- Seats a drone's rotor motor on the top of an upright tube.
- Datum: tube axis and the tube's top end.
- Tube: aluminium, 30 mm outside, 2 mm wall. A 3.1 mm cross hole goes through both walls 6 mm below the top, for one M3 bolt.
- Motor: base 35 mm across, four M3 threads 6 mm deep on a 19 mm circle, screwed from below. Its shaft end needs a 9 mm recess kept free in the middle.
- A 6 mm motor cable comes up inside the tube and must reach the motor, which it enters through the base, from below, on the same 19 mm circle and midway between two threads.
- Load: 25 N of lift and 0.45 N m of torque; about 50 W of heat from the motor.
- Flies in rain and sun.
- Required: 160 a year.

Everything here lies round one axis, so I turn it from 6061. Aluminium also leads the motor's heat into the tube, where a printed part could soften.

The outside is 35 mm, equal to the motor's base. A skirt 12 mm deep, bored to 30.1 mm, slips over the tube and holds the motor square. It leaves a wall of 2.45 mm. The single M3 bolt crosses skirt and tube 6 mm below the tube's end and works in shear: 25 N of lift, and 0.45 N m over 30 mm, which is 15 N.

The top is 4 mm thick. An M3 x 8 screw then enters the motor by 4 mm of its 6 mm and can't bottom. The centre hole is 10 mm, to clear the shaft end.

The cable gets a 6.5 mm hole on the same 19 mm circle, midway between two screws. That leaves 2.3 mm of metal to each screw hole and 1.25 mm to the centre hole. The thin web carries no screw load.

CAD program (build123d, mm):

```python
"""Motor cap. Motor face on z = 0, skirt up."""

import math
from build123d import *

MAST_D = 30
CAP_D, CAP_TOP, CAP_SKIRT, CAP_HOLE, CAP_LEAD_HOLE, ROTOR_CIRCLE = 35, 4, 12, 10, 6.5, 19
CLEAR = {3: 3.4, 4: 4.5, 5: 5.5, 6: 6.6, 8: 9, 10: 11}
LEAD_IN = 0.5
Y = Vector(0, 1, 0)
Z = Vector(0, 0, 1)
CUT = Mode.SUBTRACT


def rods(starts, way, d, length, mode=Mode.ADD):
    with Locations(*[Plane(Vector(p), z_dir=way).location for p in starts]):
        Cylinder(d / 2, length, align=(Align.CENTER, Align.CENTER, Align.MIN), mode=mode)


def holes(starts, way, d, depth):
    if starts:
        rods(starts, way, d, depth, CUT)


def cones(starts, way, d, angle):
    with Locations(*[Plane(Vector(p), z_dir=way).location for p in starts]):
        Cone(d / 2, 0, d / 2 / math.tan(math.radians(angle / 2)), align=(Align.CENTER, Align.CENTER, Align.MIN), mode=CUT)


def lead_in(starts, way, d):
    cones(starts, way, d + 2 * LEAD_IN, 90)


def turned(profile):
    """Revolves a list of (radius, z) about Z."""
    with BuildSketch(Plane.XZ) as half:
        Polygon(*profile, align=None)
    revolve(half.sketch, Axis.Z)


def circle(d, count, start=0, about=(0, 0)):
    turns = [math.radians(start + 360 * k / count) for k in range(count)]
    return [(about[0] + d / 2 * math.cos(a), about[1] + d / 2 * math.sin(a)) for a in turns]


def level(points, z):
    return [(x, y, z) for x, y in points]


def barrel(d, length, bevel=0.5):
    """The outline of a plain turned piece, from its free end at z = length back to z = 0."""
    return [(d / 2 - bevel, length), (d / 2, length - bevel), (d / 2, bevel), (d / 2 - bevel, 0)]


def spun(outline):
    """Closes an outline to the axis and revolves it."""
    turned([(0, outline[0][1]), *outline, (0, outline[-1][1])])


CAP_OUTLINE, CAP_BORE = barrel(CAP_D, CAP_TOP + CAP_SKIRT), MAST_D + 0.1

with BuildPart() as cap:
    spun(CAP_OUTLINE)
    holes([(0, 0, CAP_TOP)], Z, CAP_BORE, CAP_SKIRT)
    lead_in([(0, 0, CAP_TOP + CAP_SKIRT)], -Z, CAP_BORE)
    holes([(0, 0, 0)], Z, CAP_HOLE, CAP_TOP)
    holes(level(circle(ROTOR_CIRCLE, 4), 0), Z, CLEAR[3], CAP_TOP)
    holes(level(circle(ROTOR_CIRCLE, 1, -45), 0), Z, CAP_LEAD_HOLE, CAP_TOP)
    holes([(0, -CAP_D / 2, CAP_TOP + CAP_SKIRT / 2)], Y, CLEAR[3], CAP_D)

result = cap.part
```
